- One of three propeller blades on a toy duck's hat. It hangs down at rest and swings up to level as the hub spins, without a separate pin.
- Datum: the shaft's axis and the hub's top face.
- Hub: 0.25 mm sheet with a slot for each blade, from 9.9 to 11.0 mm radius and 3.7 mm wide. From 4.2 mm radius the hub slopes down 5°, across the slot too, to a rounded rim at 13.3 mm radius, 3 mm deep.
- The duck's eyes reach 19.3 mm from the axis, 53 mm below the hub's top. The hanging blade must not touch them.
- With the blades level, the whole circle may be 140 mm.
- Worst speed: 1,500 rpm, when a wound toy is lifted.
- Printed on flat sheet before forming.
- 90,000 a year.

With no pin allowed, the sheet makes its own hinge. The blade is blanked from 0.25 mm DC01 tinplate and dished 2.7 mm deep, which stiffens it. Its neck is then curled through the hub's slot into a closed eye.

The eye is 3.4 mm wide and passes the 3.7 mm slot. The neck is 4.6 mm wide and doesn't, so its shoulders rest beside the slot. From there it arches over the hub's rim, and the blade hangs outside the duck's eyes. The blade is 45.5 mm long and 24.4 mm wide, and sweeps about 122 mm when level.

The arch is the weak place. At 1,500 rpm a blade of about 2.1 g, centred 40 mm out, pulls with 2.1 N. The arch lies 4.3 mm off that line: 2.1 × 4.3 / 0.048 mm³ = about 190 MPa. So the neck spreads into the blade's rim with 0.6 mm corners and leaves no notch there.

CAD program (CadQuery, mm):

```python
"""Blade. The origin is the middle of its top edge, on the inner face; z runs up the blade, and y away from the shaft.
On the hub, at rest, the origin lies 16.8 from the shaft's axis and 4.4 below the hub's top, and the blade's foot is tilted outward by 4.5 degrees."""

import math
import cadquery as cq

TIN = 0.25  # printed tinplate
HUB_SLOPE = 5
HUB_SLOT = (9.9, 11, 3.7)
NECK_W, NECK_ARC, NECK_BRIDGE, NECK_RISE, NECK_CREST = 4.6, 4, 2.2, 8, 0.5
NECK_ROOT, NECK_ROOT_R = (5.5, 0.7), 0.6  # the neck spreads into the blade's rim: width and depth, and the radius of its corners
CURL_W, CURL_FLANK, CURL_R, CURL_TURN, CURL_TAIL = 3.4, 1.6, 1.7, 160, (12, 33)  # the closed eye round the hub's rim; its tail's radius and angle
BLADE_FLARE, CURL_PLAY = 4.5, 0.02  # the play is room for the print; the blades hang flared, 1.5 clear of the duck's eyes
BLADE = ((-0.9, 0, 0.9, 0, 0.7, 2), (-4.4, -1.2, 4.4, -1.2, 1.7, 3), (-7.4, -5, 7.4, -5, 2.5, 3.5), (-9, -11, 9, -11, 2.7, 4), (-11, -23, 11, -23, 2.7, 4.5),
         (-12.2, -33, 12.2, -33, 2.7, 4.5), (-10.3, -40, 10.3, -40, 2.5, 4), (-5.5, -44.3, 5.5, -44.3, 1.7, 3), (-0.9, -45.5, 0.9, -45.5, 0.7, 2))


def heading(a, b):
    return math.degrees(math.atan2(b[1] - a[1], b[0] - a[0]))


def polar(r, angle, centre=(0, 0)):
    return centre[0] + r * math.cos(math.radians(angle)), centre[1] + r * math.sin(math.radians(angle))


def walk(place, size, turn):
    """The place (y, z, heading) at the end of an arc to the left with this radius, or of a line with this length if there is no turn."""
    y, z, way = place
    if not turn:
        return *polar(size, way, (y, z)), way
    centre = polar(size, way + 90, (y, z))
    return *polar(size, way + turn - 90, centre), way + turn


def traced(places, steps, thickness):
    """The section of a sheet with this middle line."""
    def beside(place, offset):
        return polar(offset, place[2] + 90, place[:2])

    half = thickness / 2
    legs = [(a, walk(a, size, turn / 2), b, turn) for a, b, (size, turn) in zip(places, places[1:], steps)]
    section = cq.Workplane("YZ").moveTo(*beside(places[0], -half))
    for _, middle, end, turn in legs:
        if turn:
            section = section.threePointArc(beside(middle, -half), beside(end, -half))
        else:
            section = section.lineTo(*beside(end, -half))
    section = section.lineTo(*beside(places[-1], half))
    for start, middle, _, turn in reversed(legs):
        if turn:
            section = section.threePointArc(beside(middle, half), beside(start, half))
        else:
            section = section.lineTo(*beside(start, half))
    return section.close()


def blend(rows, step):
    """Ribs at even steps, on smooth curves through the given ones."""
    spans = [max(math.dist((*a[:2], a[4]), (*b[:2], b[4])), math.dist(a[2:5], b[2:5])) for a, b in zip(rows, rows[1:])]
    rates = [[(v - u) / h for u, v in zip(a, b)] for a, b, h in zip(rows, rows[1:], spans)]
    slopes = [rates[0], *([2 * p * q / (p + q) if p * q > 0 else 0 for p, q in zip(a, b)] for a, b in zip(rates, rates[1:])), rates[-1]]
    count, ribs = round(sum(spans) / step), []
    for i in range(count + 1):
        s, k = i * sum(spans) / count, 0
        while k < len(spans) - 1 and s > spans[k]:
            s, k = s - spans[k], k + 1
        t, h = s / spans[k], spans[k]
        ribs.append([(1 + 2 * t) * (1 - t) ** 2 * a + t * (1 - t) ** 2 * h * p + t * t * (3 - 2 * t) * b + t * t * (t - 1) * h * q
                     for a, b, p, q in zip(rows[k], rows[k + 1], slopes[k], slopes[k + 1])])
    return ribs


def rib_points(rib, count):
    x0, z0, x1, z1, high, full = rib
    points = []
    for k in range(count + 1):
        angle = k * math.pi / count
        c, s = math.cos(angle), abs(math.sin(angle))
        r = (abs(c) ** full + s**full) ** (-1 / full)
        points.append(cq.Vector(x0 + (x1 - x0) * (1 - r * c) / 2, high * r * s, z0 + (z1 - z0) * (1 - r * c) / 2))
    return points


def pressed(rows, wall, step, count):
    """The solid under a pressed form, on the +y side of its parting plane. With wall: the room inside the sheet."""
    def past_parting(points):
        first, last = (cq.Vector(p.x, -p.y, p.z) for p in (points[1], points[-2]))
        return [first, *points, last]

    net = [past_parting(rib_points(rib, count)) for rib in blend(rows, step)]
    middles = [(row[1] + row[-2]) * 0.5 for row in net]
    sections = []
    for i, row in enumerate(net):
        before, after = max(i - 1, 0), min(i + 1, len(net) - 1)
        normals = [(net[after][k] - net[before][k]).cross(row[k + 1] - row[k - 1]).normalized() for k in range(1, count + 2)]
        inward = -wall if normals[count // 2].y > 0 else wall
        points = [p + n * inward for p, n in zip(row[1:], normals)]
        if i in (before, after):  # the two ends are flat
            way = (row[-2] - row[1]).cross(cq.Vector(0, 1, 0)).normalized()
            way = way * math.copysign(1, way.dot(middles[before + after - i] - middles[i]))
            points = [p + way * (wall - (p - row[1]).dot(way)) for p in points]
        points = past_parting(points)
        sections.append(cq.Wire.assembleEdges([
            cq.Edge.makeSpline(points, parameters=list(range(count + 3))),
            cq.Edge.makeLine(points[-1], points[0]),
        ]))
    below = cq.Workplane("XY").box(500, 20, 500).translate((0, -10, 0))
    return cq.Workplane(obj=cq.Solid.makeLoft(sections)).cut(below)


HUB_FALL = math.tan(math.radians(HUB_SLOPE))
SLOT_SPAN = (HUB_SLOT[1] - HUB_SLOT[0], TIN - (HUB_SLOT[1] - HUB_SLOT[0]) * HUB_FALL)
CURL_SLOPE = heading((0, 0), SLOT_SPAN) + math.degrees(math.asin((TIN + CURL_PLAY) / math.hypot(*SLOT_SPAN)))  # the eye lies on the slot's outer edge and under its inner one

# The middle lines of a blade's neck and of its eye, as (radius, turn) or (length, 0) from the top of the blade.
# The neck arches over the hub's rim, and its shoulders lie beside the slot; the eye goes through and closes on the blade.
NECK_LINE = (
    (NECK_ARC, 90 - NECK_RISE - BLADE_FLARE),  # arch
    (NECK_BRIDGE, 0),  # bridge
    (NECK_CREST + TIN / 2, NECK_RISE + CURL_SLOPE),  # crest
)
EYE_LINE = (
    (CURL_FLANK, 0),  # flank
    (CURL_R, CURL_TURN - CURL_SLOPE),  # curl
    CURL_TAIL,
)


def blade_form(wall):
    return pressed(BLADE, wall, 1.2, 20)


def blade_neck():
    root = cq.Workplane("XZ", origin=(0, TIN, 0))
    neck = root.center(0, -NECK_ROOT[1] / 2).rect(*NECK_ROOT).extrude(TIN)
    corner = NECK_W / 2 + NECK_ROOT_R
    neck = neck.cut(
        cq.Workplane("XZ", origin=(0, TIN, 0))
        .pushPoints([(-corner, 0), (corner, 0)])
        .circle(NECK_ROOT_R)
        .extrude(TIN)
    )
    start = (TIN / 2, 0, 90)
    for line, width in ((NECK_LINE, NECK_W), (EYE_LINE, CURL_W)):
        places = [start]
        for size, turn in line:
            places.append(walk(places[-1], size, turn))
        neck = neck.union(traced(places, line, TIN).extrude(width / 2, both=True))
        start = places[-1]
    return neck


result = blade_form(0).union(blade_neck()).cut(blade_form(TIN))
```
